A small steering servo needs a ring between its gear deck and its bottom cover. It surrounds the motor, which turns up to 5.4 W into heat at stall. Measure from the ring's lower face and the middle of the case, x toward the output.
- Outline 40 × 20 mm with 1 mm corners, height 15.2, flush with both neighbours.
- Motor can 16 across, axis at x -10.2, from z 0.2 to 13.5.
- Potentiometer mount round x 10: 12.3 wide, its clamp reaching x 18.35 within 2 mm of the centreline.
- A board 14 wide, from x -16 to 13.8 with its two corners at the motor end cut away, must pass through.
- Four 1.8 mm screws at ±17.4, ±7.4.
- Gaskets on both faces, in grooves 0.5 to 1.3 mm in from the outline.
- The neighbours' spigot and guides will follow the opening.
- Rain and grit outside; 50,000 a year.

Heat decides the material. Aluminium carries it from the can to the whole outside, where plastic would hold it in. Since nothing in the ring needs to change with height, one constant section does the job: 6063 is extruded, sawn into slices, faced and drilled.

The opening joins two shapes. Round the motor is a 16.3 mm cradle, 0.15 from the can, leaving at least 1.65 mm of outer wall. From x -6 to 18.5 it widens to a bay 17 mm across, which clears the potentiometer's clamp by 0.15 and lets the board through.

The bay's walls are 1.5 mm. The inner edges have a 0.2 chamfer to lead the neighbours in, and the flat that is left, 1.3 mm, just covers the gasket grooves. The screw holes are 2 mm, with 1.3 mm of metal toward the bay.

The model, in CadQuery:

```python
"""Middle case."""

import cadquery as cq

CASE_L = 40
CASE_W = 20
CASE_R = 1
MIDDLE_H = 15.2
SCREW_X, SCREW_Y, SCREW_HOLE = 17.4, 7.4, 2  # corner screws
CORNERS = [(i * SCREW_X, j * SCREW_Y) for i in (1, -1) for j in (1, -1)]
FAST_BACKLASH = 0.08
SLOW_BACKLASH = 0.04
MOTOR_PINION, WHEEL_1 = (0.3, 9, 0.35, 0.95, FAST_BACKLASH), (0.3, 51, -0.35, 0.9, FAST_BACKLASH)
PINION_3, OUTPUT_WHEEL = (0.7, 9, 0.3, 1, SLOW_BACKLASH), (0.7, 23, -0.3, 0.85, SLOW_BACKLASH)  # gears, whose modules (first) and tooth counts (second) set the motor's place
OUTPUT_X = 10
CENTRE_X = OUTPUT_X - PINION_3[0] * (PINION_3[1] + OUTPUT_WHEEL[1]) / 2
MOTOR_X = CENTRE_X - MOTOR_PINION[0] * (MOTOR_PINION[1] + WHEEL_1[1]) / 2
MIDDLE_WALL, CRADLE_D, MIDDLE_CHAMFER = 1.5, 16.3, 0.2
BAY_X, BAY_R, CRADLE_TIP_R, PORT_R = -6, 0.8, 0.4, 2.3  # start and corners of the board bay, tips of the cradle, metal round the screws


def corner_posts(r):
    """The four corners of the case, each out to a radius r round its screw."""
    reach = 4 * r
    return (
        cq.Workplane("XY")
        .rarray(2 * (SCREW_X - r) + reach, 2 * (SCREW_Y - r) + reach, 2, 2)
        .rect(reach, reach)
        .extrude(MIDDLE_H)
        .edges("|Z")
        .fillet(r)
    )


def case_bore():
    """The opening through the middle case, a motor cradle and a board bay."""
    end = CASE_L / 2 - MIDDLE_WALL
    opening = (
        cq.Workplane("XY")
        .center((BAY_X + end) / 2, 0)
        .rect(end - BAY_X, CASE_W - 2 * MIDDLE_WALL)
        .extrude(MIDDLE_H)
        .cut(corner_posts(PORT_R))
        .union(cq.Workplane("XY").center(MOTOR_X, 0).circle(CRADLE_D / 2).extrude(MIDDLE_H))
    )
    opening = (
        opening.edges("|Z")
        .filter(lambda e: abs(e.Center().y) > SCREW_Y + 0.1 or e.Center().x > SCREW_X + 0.1)
        .fillet(BAY_R)
    )
    return (
        opening.edges("|Z")
        .filter(lambda e: abs(e.Center().x - BAY_X) < 0.01 and abs(e.Center().y) < SCREW_Y)
        .fillet(CRADLE_TIP_R)
    )


case = (
    cq.Workplane("XY")
    .rect(CASE_L, CASE_W)
    .extrude(MIDDLE_H)
    .edges("|Z")
    .fillet(CASE_R)
    .cut(case_bore())
)

# both rims of the opening
case = (
    case.faces("|Z")
    .edges(cq.selectors.BoxSelector(
        (-CASE_L / 2 + 1, -CASE_W / 2 + 1, -1),
        (CASE_L / 2 - 1, CASE_W / 2 - 1, MIDDLE_H + 1),
    ))
    .chamfer(MIDDLE_CHAMFER)
)

case = (
    case.faces(">Z")
    .workplane(origin=(0, 0, 0))
    .pushPoints(CORNERS)
    .hole(SCREW_HOLE)
)

result = case
```
